A robot's skirt is formed in a front and a rear half, which meet in an upright seam at each side. Each seam needs one part that keeps the two 3 mm ABS walls flush when a knee or hand presses there with 100 N. It must let the rear half be drawn straight off backward. The seam is 0.6 mm wide and runs from 45 to 690 mm above the floor. The skirt's outside there is about 227 mm from the robot's middle at a height of 230 mm, and about 184 mm at 520 mm, in a smooth curve. Each wall turns inward by 3° away from the seam. The inside is free between these two heights. Indoor use, 300 a year.

A strip behind the seam does the job, cut into two combs: the back of each is bonded into its own shell, and its fingers tuck in behind the neighbour, between the fingers of the other comb. The rear half then slides off backward with no screw to undo at the seam.

I make it 290 mm tall, the whole height that is free, and 28 mm wide, so that 14 mm lies behind each wall. It is 3.2 mm thick. Its nine fingers are 30 mm tall and reach 8 mm past the middle of the seam. If a 100 N press lands on one finger alone, at its tip, the bending is 0.8 N m on 51 mm³, or 16 MPa, which PA12 takes.

An uncut strip, bonded to one wall, backs only the other. A press on the wall that holds it carries it inward, away from its neighbour, which then takes none of the 100 N, and the walls do not stay flush. So the part comes as a pair of combs, whose fingers belong by turns to the front and the rear half, and each wall rests on the fingers of the other. Between these a wall spans 35 mm at most, so a hand or knee that covers 50 mm always meets one. The fingers have 2.5 mm of room above, below and at their tips: two combs that are each bonded 1 mm too high or too low still pass each other.

The outer face follows both walls at 0.1 mm, including the slight ridge where their drafts meet. That gap is the bond line on one side and the sliding fit on the other. The curve differs at every height, so I have it laser-sintered, both combs in one piece so that a pair stays together. Three bridges, 2 mm tall, join them at the fingertips, and are nipped off flush before each comb is bonded into its shell.

CAD program (build123d, mm):

```python
"""Skirt tab."""

import math
from bisect import bisect
from functools import cache
from itertools import accumulate, zip_longest
from build123d import *

BODY_ROWS = ((27, 208, 201, 0, 2.6), (38, 223, 216, 0, 2.6), (51, 231, 224, 0, 2.6), (74, 235, 227, 0, 2.6), (115, 235, 227, 0, 2.6),
             (185, 231, 222, 0, 2.6), (280, 222, 211, 0, 2.6), (400, 205, 191, 0, 2.6), (515, 185, 165, 0, 2.6), (580, 169, 146, 0, 2.6),
             (640, 151, 124, 0, 2.6), (690, 134, 104, 0, 2.6), (735, 123, 92, 0, 2.6), (790, 120, 88, 0, 2.7), (900, 123, 89, 0, 3),
             (990, 127, 90, 0, 3), (1040, 126, 88, 0, 3), (1072, 118, 83, 0, 2.8), (1096, 97, 73, 0, 2.5), (1112, 72, 62, 0, 2.2),
             (1126, 56, 53, 0, 2), (1142, 50, 49, 0, 2))
TAIL_ROWS = ((304, 3.8), (307, 3.8), (309, 3.8), (310, 3.8), (306, 3.7), (266, 3.2))  # half depth and fullness at the lowest heights, where the rear flares over the wheels
SKIRT_WALL = 3
DRAFT = 3  # of the formed halves, which meet in a seam at each side
GLUE = 0.1
FINGERS, FINGER_REACH, FINGER_PLAY = 9, 8, 2.5  # of both combs; how far they reach past the seam; room above, below and at their tips
BRIDGE = 2  # height of the bridges that hold the two combs together until they are bonded in


def box(x0, x1, y0, y1, z0, z1, mode=Mode.ADD):
    with Locations(((x0 + x1) / 2, (y0 + y1) / 2, (z0 + z1) / 2)):
        Box(abs(x1 - x0), abs(y1 - y0), abs(z1 - z0), mode=mode)


@cache
def blended(rows):
    """A smooth run through rows, by the distance along them, that never overshoots them; and its length."""
    run = [0, *accumulate(math.dist(a[:3], b[:3]) for a, b in zip(rows, rows[1:]))]
    rates = [[(v - u) / (t - s) for u, v in zip(a, b)] for a, b, s, t in zip(rows, rows[1:], run, run[1:])]
    slopes = [rates[0], *([2 * p * q / (p + q) if p * q > 0 else 0 for p, q in zip(a, b)] for a, b in zip(rates, rates[1:])), rates[-1]]

    def row(distance):
        k = min(max(bisect(run, distance) - 1, 0), len(rows) - 2)
        h = run[k + 1] - run[k]
        t = (distance - run[k]) / h
        return [(1 + 2 * t) * (1 - t) ** 2 * a + t * (1 - t) ** 2 * h * p + t * t * (3 - 2 * t) * b + t * t * (t - 1) * h * q
                for a, b, p, q in zip(rows[k], rows[k + 1], slopes[k], slopes[k + 1])]
    return row, run[-1]


def spot(row, angle, draft=0):
    """The point of a row's outline at that angle."""
    height, a, b, middle, *fullness = row
    c, s = math.cos(angle), math.sin(angle)
    n = fullness[-1 if s < 0 else 0]
    r = (abs(c) ** n + abs(s) ** n) ** (-1 / n)
    return Vector(r * c * (a + b * r * s * math.tan(math.radians(draft))), middle + b * r * s, height)


ALL_ROUND = [math.radians(270 + 11.25 * k) for k in range(32)]
HALF_ROUND = [math.radians(172 + 7 * k) for k in range(29)]


def ring_through(points):
    return Wire([Edge.make_spline(points, periodic=True, parameters=list(range(len(points) + 1)))])


@cache
def hull(rows, inset=0.0, half=None, span=(-9999, 9999), step=10):
    """The solid lofted through rows, inset from their skin. half: picks the columns of one half, which has draft and reaches a little past the seam."""
    (whole, length), draft, wires = blended(rows), DRAFT if half else 0, []

    def row(distance):
        values = whole(distance)
        return [values[k] for k in half] if half else values
    inside = [s for s in (length * k / 1200 for k in range(1201)) if span[0] <= row(s)[0] <= span[1]]
    count = max(round((inside[-1] - inside[0]) / step), 5)
    for k in range(count + 1):
        s, points = inside[0] + (inside[-1] - inside[0]) * k / count, []
        for t in HALF_ROUND if half else ALL_ROUND:
            along = spot(row(s + 1), t, draft) - spot(row(s - 1), t, draft)
            around = spot(row(s), t + 0.01, draft) - spot(row(s), t - 0.01, draft)
            points.append(spot(row(s), t, draft) - around.cross(along).normalized() * inset)
        if k in (0, count):
            points = [Vector(p.X, p.Y, sum(q.Z for q in points) / len(points)) for p in points]
        wires.append(Wire([Edge.make_spline(points, parameters=list(range(len(points)))), Edge.make_line(points[-1], points[0])]) if half else ring_through(points))
    return Solid.make_loft(wires)


def body(inset, z0, z1, side=-1):
    """The room within the body's skin, from a little under z0 to a little over z1: its front (-1) or rear (1) half."""
    rows = tuple((*row, *(tail or row[2::2])) for row, tail in zip_longest(BODY_ROWS, TAIL_ROWS))
    half = hull(rows, inset, (0, 1, 2, 3, 4) if side < 0 else (0, 1, 5, 3, 6), (z0 - 12, z1 + 12))
    return half if side < 0 else half.rotate(Axis.Z, 180)


def lining(outer, inner, z0, z1, side=-1):
    """Keeps of the part what lies between two depths under the body's skin."""
    add(body(outer, z0, z1, side), mode=Mode.INTERSECT)
    add(body(inner, z0, z1, side), mode=Mode.SUBTRACT)


z0 = 230
z1 = 520
wall = SKIRT_WALL
pitch = (z1 - z0 + FINGER_PLAY) / FINGERS

with BuildPart() as tab:
    box(100, 250, -14, 0, z0, z1)
    lining(wall + GLUE, wall + GLUE + 3.2, z0, z1)
    mirror(about=Plane.XZ)
    with BuildPart(mode=Mode.SUBTRACT):  # parts the comb of one half from that of the other
        for k in range(FINGERS):
            tip, low = (-1) ** k, z0 + k * pitch
            box(100, 250, tip * FINGER_REACH, tip * (FINGER_REACH + FINGER_PLAY), low - FINGER_PLAY, low + pitch)
            box(100, 250, -FINGER_REACH, FINGER_REACH, low - FINGER_PLAY, low)
        for k in range(0, FINGERS, 4):  # leaves a bridge at the tips of the lowest, middle and highest fingers
            middle = z0 + k * pitch + (pitch - FINGER_PLAY) / 2
            box(100, 250, 0, 14, middle - BRIDGE / 2, middle + BRIDGE / 2, Mode.SUBTRACT)

result = tab.part
```
